Each jaw of a robot's gripper holds two plastic fingers, and this part joins them to it. Distances are ahead of the jaw's face, out from the gripper's centre plane, and up from the jaw's middle.

1. Jaw: two M4 threads, 16 mm out, 9 mm above and below the middle.
2. Fingers: 18 mm high, each on a seat facing outward. One is centred 19 mm up with its seat 38 mm out, the other 44 mm down and 42.5 mm out.
3. Each finger is held by one M4 screw, 14.5 mm ahead, which reaches 9 mm past the seat. The finger must not turn on it.
4. Grip: up to 140 N a jaw, pushing the fingers outward 64 mm ahead.
5. Beside the fingers, the glass held comes within 27 mm of the jaw's face. Its foot and rim, 121 mm below and 92 mm above the middle, come within 18 mm.
6. The jaws can close by another 3.5 mm each.
7. One part should serve both jaws.

We need 8,000 a year.

To serve both jaws, the part has to work when it is turned over. I make it symmetrical about the middle of its 20 mm thickness and tap each finger seat twice, 4.5 mm to either side of that middle. The finger always takes the front thread.

It is milled from 6061-T6 flat bar in three set-ups, then tumbled and powder coated. A spine 25 mm wide carries an arm for each finger. It starts 9 mm from the centre plane, so 11 mm stays free between two carriers when the jaws close fully.

One screw alone would let a finger swing. Each seat is therefore the floor of a fork, 3 mm deep and 18.3 mm wide, with 4 mm walls that hold the finger's sides.

At 70 N a finger, the grip pries it off about the seat's rear edge: 70 × 64 / 14.5 = 310 N in the screw, which an M4 thread in aluminium bears easily. Two 4.5 mm holes take the jaw's screws.

The model, in CadQuery:

```python
"""Finger carrier. x runs up from the jaw's middle, y out from the gripper's centre plane, z ahead from the middle of the thickness, 10 mm ahead of the jaw's face."""

import math
import cadquery as cq

PITCH = {2.5: 0.45, 3: 0.5, 4: 0.7, 6: 1, 8: 1, 12: 1.5}  # M8 and M12 are fine threads
CLEARANCE = {2.5: 2.9, 3: 3.4, 4: 4.5, 6: 6.6}
DRILL_POINT = 118
JAW_AT = 16
JAW_SCREW_PITCH = 18
CARRIER, CARRIER_SPINE, CARRIER_FORK, FORK_PLAY, FORK_WALL, CARRIER_HEEL, CARRIER_CORNER = 20, (9, 34), 3, 0.15, 4, 4, 6
FINGER_LEVELS = [(19, 38), (-44, 42.5)]  # height and side distance of the upper and the lower finger
FINGER_HEIGHT = 18
FINGER_SCREW_AT = 10.5


def point_length(d):
    return d / 2 / math.tan(math.radians(DRILL_POINT / 2))


def tapped(size, thread):
    """A tapped hole's tool, down along -y from the origin."""
    d, depth = round(size - PITCH[size], 2), thread + 2 * PITCH[size]
    return (
        cq.Workplane("XY")
        .polyline([(0, 0.01), (size / 2, 0.01), (size / 2, -thread), (d / 2, -thread), (d / 2, -depth), (0, -depth - point_length(d))])
        .close()
        .revolve(360, (0, 0, 0), (0, 1, 0))
    )


def carrier_outline():
    """A spine with an arm for each finger."""
    (inner, outer), half = CARRIER_SPINE, FINGER_HEIGHT / 2 + FORK_PLAY + FORK_WALL
    (upper, upper_end), (lower, lower_end) = ((level, seat + CARRIER_FORK) for level, seat in FINGER_LEVELS)
    return [(upper + half, inner), (upper + half, upper_end), (upper - half, upper_end), (upper - half, outer),
            (lower + half, outer), (lower + half, lower_end), (lower - half, lower_end), (lower - half, inner)]


carrier = (
    cq.Workplane("XY")
    .polyline(carrier_outline())
    .close()
    .extrude(CARRIER / 2, both=True)
    .edges("|Z")
    .filter(lambda e: e.Center().y < CARRIER_SPINE[1] + 1)  # the spine's corners, not the arms' ends
    .fillet(CARRIER_CORNER)
)

for level, seat in FINGER_LEVELS:  # the forks
    fork = cq.Workplane("XY").box(FINGER_HEIGHT + 2 * FORK_PLAY, CARRIER_FORK, CARRIER, centered=(True, False, True))
    carrier = carrier.cut(fork.translate((level, seat, 0)))

carrier = (
    carrier.faces(">Z")
    .workplane(origin=(0, 0, CARRIER / 2))
    .pushPoints([(side * JAW_SCREW_PITCH / 2, JAW_AT) for side in (1, -1)])
    .hole(CLEARANCE[4])
)

# Each seat is tapped twice, so that the carrier serves on both sides; the finger takes the front hole.
ahead = CARRIER_HEEL + FINGER_SCREW_AT - CARRIER / 2
for level, seat in FINGER_LEVELS:
    for z in (ahead, -ahead):
        carrier = carrier.cut(tapped(4, 13).translate((level, seat, z)))

result = carrier
```
